Floor of a wash-sink cabinet, 1,000 a year. Datum: centre of its top face; x right, y back, mm.

- Cabinet outline: 1,190 x 720. A 50 x 50 angle post at each corner reaches 50 below the top face; its returns stand on that face.
- Two leg beams, 90 wide and 48.8 high, run front to back beneath, at x = ±545.
- Worst load: 1,440 N at one corner.
- A 48.3 waste pipe passes at (-460, -150). It enters from below with a 25 mm branch reaching to (-460, -35).
- A 7 kg generator is held by M5 at x = 115 and 415, y = -117 and 337. Its 120 mm fan blows down at (265, 245).
- Cooling air enters near (-150, 170).
- Cord gland M25 at (25, -25); 8 mm door bush at (-510, -349).
- Partition screws M5 from below at (-32, -200) and (-32, 250).
- Rear cover screws M5 at x = 0 and ±450, 25 below the top.
- Mopped floor, detergent.

This is a flat floor that also has to tie four posts together. I fold it as a tray with its 50 mm flanges down, so the flanges become the cabinet's lower rails and hide the leg beams. Stainless 304 stands the mopping. A thickness of 1.2 mm welds well to the posts, and the beams beneath take the corner loads.

The outline and every opening are laser cut before folding. The flanges stop 47.6 mm short of each corner, where the posts fill the gap flush.

The waste opening is a slot 56.3 mm wide, 4 mm clear all round the pipe and long enough for its branch. The fan blows through a 105 mm square hole. Air enters through 36 slots of 30 x 6 mm, too narrow for fingers.

Generator and rear cover screw into clinch nuts, in 6.4 mm holes. The partition's holes are 7 mm for M5, which takes up 1 mm of weld scatter each way.

The part in FreeCAD (millimetres):

```python
"""Base. Origin in the middle of its top face; the flanges are the lower rails."""

import FreeCAD as App
import Part
from FreeCAD import Vector

FRAME_T = 1.2
SKIN_T = 1
WIDTH, DEPTH, RIM_Z = 1200, 730, 790
SPLASH_H = 158
OVERHANG, POST, RAIL, CABINET_Z = 5, 50, 50, 190
CABINET_X, CABINET_Y = WIDTH / 2 - OVERHANG, DEPTH / 2 - OVERHANG
BASE_Z = CABINET_Z + RAIL
REAR_SCREWS = [(x, z) for z in (CABINET_Z + RAIL / 2, RIM_Z + SPLASH_H - 18) for x in (-450, 0, 450)]
SPLIT_X = -21
GAP = 2
SCREW_X = 510
PIVOT_BODY_D = 20
BUSH_D = 8
PIVOT = (-SCREW_X, -CABINET_Y + SKIN_T + PIVOT_BODY_D / 2)
PANEL_LEFT = SPLIT_X + GAP / 2
DRAIN = (-460, -150)
WASTE_D = 48.3
OVERFLOW_Y = -35
CASE = (390, 420, 138)
CASE_AT = (265, 110, BASE_Z)
CLIP_X = 150
CLIP_SCREW = 17
VENT = (30, 6)
FAN_SCREWS = 105
FAN_AT = (0, 135)
INLET_AT = (-150, 170)
PARTITION_X = PANEL_LEFT - FRAME_T
PARTITION_FEET = [(PARTITION_X - 11, y) for y in (-200, 250)]
GLAND_AT = (25, -25)
GLAND_D = 25
CLINCH = {4: (5.4, 7.9, 2), 5: (6.4, 8.7, 2), 6: (8.7, 11, 4)}  # thread: hole, body, height
FLOAT = {5: 7, 6: 8}

X_AXIS, Y_AXIS, Z_AXIS = Vector(1, 0, 0), Vector(0, 1, 0), Vector(0, 0, 1)


def rounded_bar(width, length, bottom, top, radius):
    """Bar along Y with its two long top edges rounded."""
    bar = Part.makeBox(width, length, top - bottom, Vector(-width / 2, -length / 2, bottom))
    edges = [e for e in bar.Edges if e.BoundBox.YLength > length / 2 and e.CenterOfMass.z > (bottom + top) / 2]
    return bar.makeFillet(radius, edges)


def channel(width, height, t, length):
    """U section along Y, open downward, with its top at z = 0."""
    outer = rounded_bar(width, length, -height, 0, 2 * t)
    inner = rounded_bar(width - 2 * t, length, -height, -t, t)
    return outer.cut(inner)


def pan(x, y, height, t, room):
    """Floor with four walls and open corners; the walls stop short of the floor's corners by the room."""
    floor = Part.makeBox(x - 4 * t, y - 4 * t, t, Vector(-x / 2 + 2 * t, -y / 2 + 2 * t, -t))
    sides = channel(x, height, t, y - 2 * room)
    ends = channel(y, height, t, x - 2 * room).rotated(Vector(0, 0, 0), Z_AXIS, 90)
    return floor.multiFuse([sides, ends]).removeSplitter()


def holes(centres, d, axis=Z_AXIS, reach=3):
    """Cutters for round holes through the sheet that the centres lie on."""
    return [Part.makeCylinder(d / 2, 2 * reach, c - axis * reach, axis) for c in centres]


def slot(length, width, reach=2):
    """Cutter for a slot along X, centred on the origin."""
    r = width / 2
    a = length / 2 - r
    z = -reach
    outline = Part.Wire(
        [
            Part.LineSegment(Vector(-a, -r, z), Vector(a, -r, z)).toShape(),
            Part.Arc(Vector(a, -r, z), Vector(a + r, 0, z), Vector(a, r, z)).toShape(),
            Part.LineSegment(Vector(a, r, z), Vector(-a, r, z)).toShape(),
            Part.Arc(Vector(-a, r, z), Vector(-a - r, 0, z), Vector(-a, -r, z)).toShape(),
        ]
    )
    return Part.Face(outline).extrude(Vector(0, 0, 2 * reach))


def vents(centre, columns, rows):
    """Cutters for a field of slots that keeps fingers out."""
    vent = slot(*VENT)
    return [
        vent.translated(
            Vector(
                centre[0] + (i - (columns - 1) / 2) * (VENT[0] + 4),
                centre[1] + (j - (rows - 1) / 2) * (VENT[1] + 4),
                0,
            )
        )
        for i in range(columns)
        for j in range(rows)
    ]


CASE_SCREWS = [(a * CLIP_X, b * (CASE[1] / 2 + CLIP_SCREW)) for b in (-1, 1) for a in (-1, 1)]

x, y, bend = 2 * CABINET_X, 2 * CABINET_Y, 2 * FRAME_T

# room for the posts
base = pan(x, y, RAIL, FRAME_T, POST - bend)

drain = (
    slot(OVERFLOW_Y - DRAIN[1] + WASTE_D + 8, WASTE_D + 8)
    .rotated(Vector(0, 0, 0), Z_AXIS, 90)
    .translated(Vector(DRAIN[0], (DRAIN[1] + OVERFLOW_Y) / 2, 0))
)

# the fan blows out here
fan = Part.makeBox(
    FAN_SCREWS,
    FAN_SCREWS,
    FRAME_T,
    Vector(CASE_AT[0] + FAN_AT[0] - FAN_SCREWS / 2, CASE_AT[1] + FAN_AT[1] - FAN_SCREWS / 2, -FRAME_T),
)
fan = fan.makeFillet(5, [e for e in fan.Edges if e.BoundBox.ZLength > FRAME_T / 2])

cutters = [drain, fan]
cutters += vents(INLET_AT, 4, 9)
cutters += holes([Vector(*GLAND_AT, 0)], GLAND_D + 0.3)
cutters += holes([Vector(*PIVOT, 0)], BUSH_D)
cutters += holes([Vector(CASE_AT[0] + u, CASE_AT[1] + v, 0) for u, v in CASE_SCREWS], CLINCH[5][0])
cutters += holes([Vector(u, v, 0) for u, v in PARTITION_FEET], FLOAT[5])
cutters += holes([Vector(u, CABINET_Y, z - BASE_Z) for u, z in REAR_SCREWS if z < BASE_Z], CLINCH[5][0], Y_AXIS)

base = base.cut(cutters)

result = base
Part.show(result)
```
